Beaker racks for a titration instrument have a floor and a top plate with holes that keep the beakers upright. These parts join the two levels: six in a large rack and three in a small one.
- The top plate's underside stands 42 mm above the floor.
- Plates are 5 mm thick, and M4 x 16 countersunk screws come through them. In the small rack the lower fastener is an M4 stud that stands 11 mm above the floor.
- In the large rack the edge of the nearest beaker hole is 9.2 mm from the part's axis.
- If someone lifts a full large rack by its top plate, 150 N hangs on its six parts.
- Acids, bases and rinsing water run over them, and they are wiped clean.
- 5,400 a year.

Nothing here needs metal: 150 N over six posts is 25 N each, and metal would have to be protected from acid. PVC bar resists the reagents and turns quickly, so 5,400 a year suit a bar lathe with no mould.

The diameter is 18 mm. That leaves 0.2 mm to the nearest beaker hole and gives the plates a broad seat against tilting. The length is 42 mm, faced at both ends, with edges broken by 0.3.

Each end has an M4 thread 13 mm deep. The screws and studs enter 11 mm, nearly three diameters, which suits a soft plastic. The tap drills go 15.1 mm deep and leave about 12 mm solid between them. Both ends are alike, so a post can't be fitted upside down.

The part in FreeCAD (millimetres):

```python
"""Rack post."""

import FreeCAD as App
import Part
from FreeCAD import Vector

PITCH = {3: 0.5, 4: 0.7, 5: 0.8, 6: 1, 8: 1.25}
CORE = {3: 2.5, 4: 3.3, 5: 4.2, 6: 5, 8: 6.8}
RACK_POST = (18, 42)
RACK_THREAD = 13


def on(points, z, up=1):
    """Places on a level face that looks up (1) or down (-1)."""
    return [(Vector(x, y, z), Vector(0, 0, up)) for x, y in points]


def drilled(shape, places, d, depth):
    for point, normal in places:
        shape = shape.cut(Part.makeCylinder(d / 2, depth, point, normal * -1))
    return shape


def tapped(shape, places, size, depth):
    """A blind thread; the drill goes three pitches deeper."""
    shape = drilled(shape, places, size, depth)
    return drilled(shape, places, CORE[size], depth + 3 * PITCH[size])


def rod(d, length, edge=0.3):
    """A round bar with its outer edges broken."""
    bar = Part.makeCylinder(d / 2, length)
    return bar.makeChamfer(edge, [e for e in bar.Edges if isinstance(e.Curve, Part.Circle)])


d, length = RACK_POST
post = rod(d, length)
post = tapped(post, on([(0, 0)], 0, -1) + on([(0, 0)], length), 4, RACK_THREAD)

result = post
Part.show(result)
```
